Fitters lay the shaft, levers and springs of a switch mechanism into this outer half of its case, then close it with the housing and screw it against a steel wall 11.5 mm from the seam. From the shaft's axis, as (forward, up), it must carry the 16 mm shaft at (0, 0), an 8 mm spindle at (14, 38) that shares a 210 N door pull with the housing, a 13 mm trunnion at (24, -100) with 210 N, its share of a 540 N spring, and a 3 mm thick pawl with a 9.25 mm bore at (34, -22), which bars the handle while the door is open and loads its post with 1,170 N when someone then pulls the grip with 200 N. It also stops a falling hook with a 5 mm round at (33, 42.7) and backs two springs, 7 mm across at (-6, 53) and 6 mm at (39, 17); the housing brings three snap barbs, 0.8 mm proud of the front and 3 mm past the seam, and two screw bosses, 9.6 mm across, at (-21, 45) and (-21, -55), for 3,000 cases a year.

Because the mechanism is built up in this half, every loose piece needs a place that holds it before the case is shut. Posts, pockets and stops are therefore moulded in one shot of flame-retardant nylon with 30% glass, all drawn from the seam side.

The pawl turns on a 9 mm post and rests on an 18 mm shoulder, which sets its height. The last 4 mm of each spring sit in a pocket with about 0.5 mm to spare on either side, so that end cannot slip sideways while the housing goes on.

The floor is 2 mm thick and bears the spindles directly. The trunnion's 210 N over 13 x 1.6 mm is 10 MPa. The pawl's post is loaded harder: 200 N at 114 mm, met by the pawl 19.5 mm from the axis, makes 1,170 N. On the post, 9 mm across with a 4 mm core, that is 45 MPa of bearing, 23 MPa of shear and 26 MPa of bending, about half of what damp nylon with 30% glass stands. The floor round the shoulder bends too, which these sums leave out, so pull a barred handle with 200 N on the first mouldings. The holes give the 16 and 8 mm spindles 0.2 mm of play.

Two sockets of 9.8 mm locate the housing's bosses and so line up the bearings of both halves. The screws pass through 5.5 mm holes and thread only into those bosses. Bands along the front lap the seam, and the snap barbs catch behind them. The front is open where the hook reaches out and where a 9 mm wide finger on the door reaches in to press the pawl.

The part in CadQuery (millimetres):

```python
"""Mechanism cover."""

import cadquery as cq

WIDTH = 224
SHEET = 1.5
PAN_T = 3
DIMPLE = 2
PAN = SHEET + DIMPLE + PAN_T  # from the back of the switch's box to the face of its mounting pan, which the case stands against
AXIS_DEPTH = 39
SEAM_X = 211
CASE_WALL = 2
CASE_FRONT, CASE_BACK, CASE_TOP, CASE_BOTTOM = 44, PAN - AXIS_DEPTH, 65, -147
CASE_OUTLINE = [(CASE_FRONT, CASE_TOP), (CASE_BACK, CASE_TOP), (CASE_BACK, -72), (-3, CASE_BOTTOM), (CASE_FRONT, CASE_BOTTOM)]
COVER_H = WIDTH - SHEET - SEAM_X
SNAPS = (18, -55, -121)
BARB_AT = 3
PIVOT = (24, -100)
PIVOT_D = 13
CASE_SCREWS = [(-21, 45), (-21, -55)]
SHAFT_D = 16
COLLAR_T = 2.1
CAM_X = WIDTH - SHEET - CASE_WALL - COLLAR_T - 0.2
CAM_T = 3
SPRING_D = 6
SPRING_L = 15
HOOK_AT = (14, 38)
HOOK_SEAT = (9, 53)
HOOK_STOP = (33, 42.7)
HOOK_SPRING_D = 7
OVERRIDE_D = 8
PAWL_AT = (34, -22)
PAWL_SEAT = (24, 17)
PAWL_PAD = (43, -41)
PAWL_POST = 9


def block(x0, x1, y0, y1, z0, z1, draft=0):
    """Extrudes a rectangle from z0 to z1, narrowing by the draft."""
    centre = ((x0 + x1) / 2, (y0 + y1) / 2, z0)
    return cq.Workplane("XY", origin=centre).rect(abs(x1 - x0), abs(y1 - y0)).extrude(z1 - z0, taper=draft)


def disc(at, d, z0, z1):
    return cq.Workplane("XY", origin=(at[0], at[1], z0)).circle(d / 2).extrude(z1 - z0)


def case_shell(height):
    """The drafted case, open at z = 0 and closed at the height below it."""
    sharp = cq.Wire.makePolygon([cq.Vector(x, y, 0) for x, y in CASE_OUTLINE], close=True)
    outline = sharp.fillet2D(3, sharp.Vertices())
    outside = cq.Workplane(obj=outline).toPending().extrude(-height, taper=1)
    inside = cq.Workplane(obj=outline).toPending().offset2D(-CASE_WALL).extrude(CASE_WALL - height, taper=1)
    return outside.cut(inside)


floor, lever, front, band = CASE_WALL - COVER_H, SEAM_X - CAM_X, CASE_FRONT, 0.1 - BARB_AT
pawl_y = PAWL_PAD[1]

cover = case_shell(COVER_H)
for v0, v1 in (37, CASE_TOP - 2.2), (pawl_y - 6.5, pawl_y + 6.5), *[(v - 5.5, v + 5.5) for v in SNAPS]:
    cover = cover.cut(block(front - 4, front + 1, v0, v1, 0, floor, 1))
for v0, v1 in (pawl_y + 6.5, 37), (-136, pawl_y - 6.5):  # bands over the seam, which the snaps catch
    cover = cover.union(block(front + 0.15, front + 2, v0, v1, band, 2))
    cover = cover.union(block(front - 1, front + 1, v0, v1, band, 0))
for v in SNAPS:
    cover = cover.cut(block(front - 4, front + 0.15, v - 5.5, v + 5.5, 0, band))
for v in (-84, -132):
    cover = cover.union(block(front + 0.15, front + 3, v - 4, v + 4, band, 3))

# sockets for the housing's bosses, the pawl's post, the hook's stop and a pocket for each spring
for at in CASE_SCREWS:
    cover = cover.union(disc(at, 12.2, floor, floor + 2.5))
    cover = cover.cut(disc(at, 9.8, floor, floor + 2.5))
cover = cover.union(disc(PAWL_AT, 2 * PAWL_POST, floor, lever - 0.1))
cover = cover.union(disc(PAWL_AT, PAWL_POST, floor, lever + CAM_T - 0.1))
cover = cover.cut(disc(PAWL_AT, 4, floor, 0))
cover = cover.union(disc(HOOK_STOP, 5, floor, lever + CAM_T))
cover = cover.cut(disc(HOOK_STOP, 2, floor, 0))
for (x, y), way, d in (HOOK_SEAT, -1, HOOK_SPRING_D), (PAWL_SEAT, 1, SPRING_D):
    end, half = x + way * SPRING_L, d / 2 + 0.5
    cover = cover.union(block(end + 2 * way, end - 4 * way, y - half - 2, y + half + 2, floor, -1, 0.5))
    cover = cover.cut(block(end + 0.04 * way, end - 6 * way, y - half, y + half, -1, floor, 0.5))
for at, d in ((0, 0), SHAFT_D + 0.2), (HOOK_AT, OVERRIDE_D + 0.2), (PIVOT, PIVOT_D + 0.3), *[(at, 5.5) for at in CASE_SCREWS]:
    cover = cover.cut(disc(at, d, -COVER_H, floor))

result = cover
```
